Four of these go into every robot frame, so 400 a year. Beside each wheel's steering pivot, a 6 mm steel plate carries the pivot outboard of the frame's main rail. One edge of that plate needs a beam that takes its load back to the rail. Across the robot, from its centre line, the rail's outer face is at y = 168 and the plate ends at y = 250. The plate's edge runs the whole way between them and is welded to the beam's side, level with its underside. The rail is a steel tube 30 high, and the deck lies directly on top of it, so nothing may stand higher or hang lower. The worst load comes on a kerb with the wheel steered fully outward: it then pushes up with 2.5 kN, 116 outboard of the rail's face and almost in line with this part.

This is a short cantilever with a height of 30 mm already set, so a length of 30 × 30 square tube does it, in S355 like its steel neighbours. A closed section also resists the twist that the plate puts in along one edge, where a flat bar or an angle would give way.

At the rail the moment is 2.5 kN × 0.116 m = 290 N m. With a 2 mm wall that is about 155 MPa against a yield of 355. A 1.5 mm wall would still carry it, at about 200 MPa. I keep 2 mm because this weld sees every bump the wheel meets, and the thicker wall is easier to weld to a 6 mm plate.

The tube is sawn square to 82 mm, so it ends flush with the plate. It has no holes.

The part in FreeCAD (millimetres):

```python
"""Cross stub, drawn along x with its middle at the origin. In the robot it lies along y, from 168 to 250."""

import FreeCAD as App
import Part
from FreeCAD import Vector

KINGPIN_Y = 205
TUBE = 30
TUBE_R = 3
TUBE_WALL = 2
RAIL_W, RAIL_Y = 60, 138  # the rails run unbroken past both kingpins and take the wheels' driving moments
RAIL_OUT = RAIL_Y + RAIL_W / 2
CROSS_L = 500
PLATE_OUT, PLATE_IN = CROSS_L / 2 - KINGPIN_Y, KINGPIN_Y - RAIL_OUT
STUB_L = PLATE_IN + PLATE_OUT
width = TUBE
height = TUBE
wall = TUBE_WALL
length = STUB_L


def rounded_bar(w, h, r):
    """Bar along x, centred on the origin, with its long edges rounded."""
    bar = Part.makeBox(length, w, h, Vector(-length / 2, -w / 2, -h / 2))
    long_edges = [e for e in bar.Edges if abs(e.CenterOfMass.x) < 1e-6]
    return bar.makeFillet(r, long_edges)


outside = rounded_bar(width, height, TUBE_R)
inside = rounded_bar(width - 2 * wall, height - 2 * wall, TUBE_R - wall)
tube = outside.cut(inside)

result = tube
Part.show(result)
```
